An M6 cap screw with a 10 mm head draws the pivot shaft of a band saw into the lug of its bow, and this piece passes the screw's force, about 8 kN, from the head to the lug. The lug has a 14 mm bore in a flat face about 30 mm across, and the shaft ends 0.5 mm inside that bore, so there is no support under the screw's head. The joint stays tight while the bow swings, in a dry and dusty shop, and 2,000 saws a year need one each.

The head of the screw is smaller than the bore it has to span, and an ordinary M6 washer, 12 mm across, would drop into it. This ring is 22 mm across and rests on 4 mm of the lug all round. There it presses with 8000 / 226 = 35 MPa, which a cast lug bears easily.

Over the open bore the ring is bent like a dish, so it is 4 mm thick. With the force acting about 2.8 mm inside the bore's edge, the mean stress over its section is 8000 x 2.8 / (2π x 20.5) = 174 MPa, which C45 carries. Stress rises with the square of the thinness: a washer of 1.6 mm would see over 1000 MPa, dish into the bore and let the screw go slack.

The hole is 6.6 mm, the normal clearance for M6. The ring is drilled and parted from bright bar, which gives the outside diameter without turning, and zinc plated.

CAD program (CadQuery, mm):

```python
"""Pivot end washer."""

import cadquery as cq

END_WASHER = (6.6, 22, 4)


def make_ring(inside, outside, length):
    """A flat ring of two diameters and a thickness."""
    return cq.Workplane("XY").circle(outside / 2).circle(inside / 2).extrude(length)


result = make_ring(*END_WASHER)
```
